This is the middle section of a gear pump that hangs in a tank of oil at up to 60 °C. It works at 160 bar and must bear 205. We build 300 a year.

Datum: its centre, with the gear axes along z at y = ±15.7. Inside are two case-hardened gears, 36.5 in diameter and 30 wide (±0.01), between two bearing blocks of the same outline, 22 high (±0.02). Together they need 0.1 to 0.3 of end play. Oil must also reach the blocks' backs.

A flange and a cover close the ends, with M10 bolts at (±30, ±28), 8 mm dowels at (0, ±46) and a 2 mm O-ring at each end. The inlet fitting, G3/4, seats at x = −45, the outlet's, G1/2, at x = +45. Four mounting screws with 14 mm washers sit beside the body at (±35.75, ±48.1).

I mill it from 6061-T6. Pressure pushes the gears toward the inlet, and their hard teeth can cut their own close track in aluminium as the pump is run in.

The chambers are 36.56, 0.03 clear of the teeth all round. A 30 wide waist joins them and lets oil past to the blocks' backs. The length is 74.2 ± 0.03: blocks and gears take 74, so the end play is 0.12 to 0.28.

Outside, a 90 x 78 block with two lobes of radius 37 gives metal round the chambers, with 11 mm blends where they meet, and stays clear of the screw washers. The weakest walls are at the dowels, with 10.7 of metal left. If the whole chamber stood at 205 bar they would average 20.5 × 68 / (2 × 10.7) = 65 N/mm², against a yield of about 275.

Each end has an O-ring groove 2.8 wide and 1.55 deep, between chamber and bolt holes.

The model, in FreeCAD:

```python
"""Pump body."""

import FreeCAD as App
import Part
from FreeCAD import Vector
import math

G14 = (13.16, 1.337)
G12 = (20.96, 1.814)
G34 = (26.44, 1.814)
TAP_DEPTH = {G14: 15.5, G12: 18.5, G34: 20.5}  # with two pitches for the tap's lead
TAP_DRILL = {G14: 11.8, G12: 19, G34: 24.5}
TAP_DRILL_DEPTH = {G14: 18, G12: 21.5, G34: 23.5}
CLEAR = {3: 3.4, 4: 4.5, 5: 5.5, 6: 6.6, 8: 9, 10: 11, 16: 18.5}
DRILL_POINT = 140
MODULE = 2.5
TEETH = 12
SHIFT = 0.3
GEAR_W = 30
GEAR_CENTRES = 31.4
GEAR_D = MODULE * (TEETH + 2 + 2 * SHIFT)
TIP_PLAY, SIDE_PLAY, INLET_THROAT, OUTLET_THROAT = 0.03, 0.05, 20, 14
CHAMBER_D = GEAR_D + 2 * TIP_PLAY
BUSH_L = 22
PUMP_BODY_W, PUMP_BODY_SIDE, PUMP_BODY_R, PUMP_LOBE_R, PUMP_BLEND_R, PUMP_WAIST_W = 90, 78, 8, 37, 11, 30
PUMP_BODY_L = 2 * BUSH_L + GEAR_W + 4 * SIDE_PLAY
GEAR_AXES = [(0, s * GEAR_CENTRES / 2) for s in (1, -1)]
BODY_RING_R = 22.5
BODY_GROOVE_W = 2.8
BODY_GROOVE_DEPTH = 1.55
PUMP_TIES = [(i * 30, k * 28) for i in (-1, 1) for k in (-1, 1)]
PUMP_DOWELS = [(0, s * 46) for s in (-1, 1)]
DOWEL_D = 8
PX = Vector(1, 0, 0)
NX = Vector(-1, 0, 0)

# where each port starts, and the way it is drilled
PUMP_INLET, PUMP_OUTLET = (Vector(-PUMP_BODY_W / 2, 0, 0), PX), (Vector(PUMP_BODY_W / 2, 0, 0), NX)


def point_length(d, angle=DRILL_POINT):
    return d / 2 / math.tan(math.radians(angle / 2))


def drilled(d, depth, at, way):
    """A blind hole of the given depth, and the drill's point beyond."""
    hole = Part.makeCylinder(d / 2, depth, at, way)
    point = Part.makeCone(d / 2, 0, point_length(d), at + way * depth, way)
    return hole.fuse(point)


def port(thread, at, way):
    """An ISO 228 port from at, along way."""
    tapped = Part.makeCylinder(thread[0] / 2, TAP_DEPTH[thread], at, way)
    return tapped.fuse(drilled(TAP_DRILL[thread], TAP_DRILL_DEPTH[thread], at, way))


def pump_block(z, length):
    block = Part.makeBox(PUMP_BODY_W, PUMP_BODY_SIDE, length, Vector(-PUMP_BODY_W / 2, -PUMP_BODY_SIDE / 2, z))
    block = block.makeFillet(PUMP_BODY_R, [e for e in block.Edges if e.BoundBox.ZLength > length / 2])
    lobes = [Part.makeCylinder(PUMP_LOBE_R, length, Vector(x, y, z)) for x, y in GEAR_AXES]
    block = block.multiFuse(lobes).removeSplitter()
    blends = [
        e for e in block.Edges
        if e.BoundBox.ZLength > length / 2 and abs(e.CenterOfMass.x) < PUMP_BODY_W / 2 - PUMP_BODY_R - 1
    ]
    return block.makeFillet(PUMP_BLEND_R, blends)


def twin_prism(r, waist, z, length):
    """Arcs of radius r about both gear axes, joined by flats a waist apart."""
    x = waist / 2
    y = GEAR_CENTRES / 2 - math.sqrt(r**2 - x**2)
    top = GEAR_CENTRES / 2 + r
    a, b, c, d = Vector(x, y, z), Vector(-x, y, z), Vector(-x, -y, z), Vector(x, -y, z)
    outline = Part.Wire([
        Part.Arc(a, Vector(0, top, z), b).toShape(),
        Part.makeLine(b, c),
        Part.Arc(c, Vector(0, -top, z), d).toShape(),
        Part.makeLine(d, a),
    ])
    return Part.Face(outline).extrude(Vector(0, 0, length))


def body_ring_groove(width, z):
    outer = BODY_RING_R + width / 2
    inner = BODY_RING_R - width / 2
    return twin_prism(outer, 2 * outer, z, BODY_GROOVE_DEPTH).cut(twin_prism(inner, 2 * inner, z, BODY_GROOVE_DEPTH))


end = PUMP_BODY_L / 2
body = pump_block(-end, PUMP_BODY_L)
# oil passes the bush blocks' waists to their backs
body = body.cut(twin_prism(CHAMBER_D / 2, PUMP_WAIST_W, -end, PUMP_BODY_L))
for x, y in PUMP_TIES:
    body = body.cut(Part.makeCylinder(CLEAR[10] / 2, PUMP_BODY_L, Vector(x, y, -end)))
for x, y in PUMP_DOWELS:
    body = body.cut(Part.makeCylinder(DOWEL_D / 2, PUMP_BODY_L, Vector(x, y, -end)))
for z in (-end, end - BODY_GROOVE_DEPTH):
    body = body.cut(body_ring_groove(BODY_GROOVE_W, z))
for (at, way), thread, throat in ((PUMP_INLET, G34, INLET_THROAT), (PUMP_OUTLET, G12, OUTLET_THROAT)):  # G3/4 inlet, G1/2 outlet
    body = body.cut(port(thread, at, way))
    body = body.cut(Part.makeCylinder(throat / 2, PUMP_BODY_W / 2, at, way))

result = body.removeSplitter()
Part.show(result)
```
